- Cross member in the foot of a free-standing arm trainer. It joins the upright column to two floor legs.
- Datum: the column's axis. The column is 90 x 90 mm and stands on top. Its two brackets each take two M8 bolts into the beam's top, 100 mm either side of the axis and 22.5 mm either side of the beam's centre line.
- Legs, 45 mm wide, run crosswise underneath. Their centre lines lie 264 mm from the axis on the arm's side and 226 mm on the other.
- Each leg has a bracket on both sides of the beam, with one M8 bolt 22.5 mm above the leg's top.
- Load: about 20 kg on the column, and up to 60 N m at its foot in any direction before the stand tips.
- The beam must end within 300 mm of the axis.
- Indoors; 5 a year.

Every joint here is an M8 bolt into the top or a side, which suits slot profile: the bolts' heads sit in the slots and no hole has to be drilled. I take stock 45 x 90 profile in 6063-T6, laid flat. Its two top slots are 45 mm apart, exactly the 22.5 mm either side that the column's brackets need, and the single slot in each side lies 22.5 mm above the legs.

Lying flat, the section is as wide as the column, so the column's whole foot is carried. The hollow, closed section also resists the twist when someone pulls the column toward a leg's end.

The length follows from the legs: 264 + 226 mm between centre lines, plus half a leg's width at each end, makes 535 mm. The ends are then flush with the legs' outer faces, and the longer end lies 286.5 mm from the axis, inside the limit. At five a year, one saw length is all the work it needs.

CAD program (CadQuery, mm):

```python
"""Beam.

x runs along it from the end on the arm's side, so the column's axis lies at x = 286.5, y = 0. The section is centred on y = z = 0, and the column stands on its top, z = 22.5.
"""

import cadquery as cq

CELL, SLOT, LIP, SLOT_DEPTH, CORE_HOLE, PROFILE_R = 45, 10, 4.5, 13, 10, 3  # profiles of the 45 series, slot 10
BEAM_LENGTH = 535

w, h = 2 * CELL, CELL


def t_slot(opening, lip, width, shoulder, floor, depth):
    """A slot that opens upward at y = 0."""
    half = [(opening / 2, 1), (opening / 2, -lip), (width / 2, -lip), (width / 2, -shoulder), (floor / 2, -depth)]
    points = half + [(-x, y) for x, y in half[::-1]]
    return cq.Workplane("YZ").polyline(points).close().extrude(BEAM_LENGTH)


def hollow(reach):
    """The room between two cores of a 45 series profile."""
    quarter = [(14.5, reach - 12), (10, reach - 7), (10, reach)]
    half = quarter + [(-x, y) for x, y in quarter[::-1]]
    points = half + [(-x, -y) for x, y in half]
    return cq.Workplane("YZ").polyline(points).close().extrude(BEAM_LENGTH)


body = cq.Workplane("YZ").rect(w, h).extrude(BEAM_LENGTH).edges("|X").fillet(PROFILE_R)

# T-slots: two in each wide face, one in each narrow face
slot = t_slot(SLOT, LIP, 20, 8.5, 11, SLOT_DEPTH)
for turn, places, reach in (
    (0, (-CELL / 2, CELL / 2), h),
    (90, (0,), w),
    (180, (-CELL / 2, CELL / 2), h),
    (270, (0,), w),
):
    for y in places:
        body = body.cut(slot.translate((0, y, reach / 2)).rotate((0, 0, 0), (1, 0, 0), turn))

# two fine lines run down a wide face
lines = cq.Workplane("YZ").rarray(19, h, 2, 2).polygon(4, 1.2).extrude(BEAM_LENGTH)
cores = cq.Workplane("YZ").rarray(CELL, CELL, 2, 1).circle(CORE_HOLE / 2).extrude(BEAM_LENGTH)
corners = (
    cq.Workplane("YZ")
    .rarray(w - 13, h - 13, 2, 2)
    .rect(7.6, 7.6)
    .extrude(BEAM_LENGTH)
    .edges("|X")
    .fillet(1.5)
)

result = body.cut(lines).cut(hollow(h / 2 - 2.5)).cut(cores).cut(corners)
```
